Fitters connect a robot's main harness plug through a Ø80 hand hole in the front of the elbow motor's hood. The hole needs a removable lid.

Taking the hole's centre as datum: the hood wall is flat 2 mm sheet and has four M4 nuts on a 96 mm square. The flat area runs at least 60 mm from the centre in every direction. The lid keeps out grit, splashes and radiant heat; the connectors behind it are sealed themselves, so it need not be watertight. It carries no load beyond a knock and comes off only for service. 300 a year are wanted.

A lid that only sheds dirt can be a plain flat plate. It is laser-cut from 2 mm DC01, the same gauge as the wall it lies on, then tumbled and powder-coated.

At 112 mm square it laps the Ø80 hole by 16 mm on each side, so splashes have a long way to creep. The same size leaves 8 mm from each screw's centre to the edge, which fully supports a button head of 7.6 mm. It also stays 4 mm inside the flat area.

The four holes are 4.5 mm, enough play for nuts pressed into a welded hood. Corners are rounded at R4, so that they don't catch a sleeve or a hand. With no bends and a square pattern, the lid fits in any of its four positions.

The part in CadQuery (millimetres):

```python
"""Hatch. The centre of the hood's hole, on the wall's outer face, is at (142, -204, 106); +X points out of the hood and +Z up."""

import cadquery as cq

HOOD_T = 2
CLEARANCE = {3: 3.4, 4: 4.5, 5: 5.5, 6: 6.6, 8: 9, 10: 11, 12: 13.5, 16: 17.5, 20: 22}
J3_HOOD_HALF = 142
HATCH_AT = (-204, 106)
HATCH = 112
HATCH_PITCH = 96

plate = (
    cq.Workplane("YZ", origin=(J3_HOOD_HALF, *HATCH_AT))
    .rect(HATCH, HATCH)
    .extrude(HOOD_T)
    .edges("|X")
    .fillet(4)
)

# Laser-cut holes through the sheet
holes = (
    cq.Workplane("YZ", origin=(J3_HOOD_HALF, *HATCH_AT))
    .rarray(HATCH_PITCH, HATCH_PITCH, 2, 2)
    .circle(CLEARANCE[4] / 2)
    .extrude(HOOD_T)
)

result = plate.cut(holes)
```
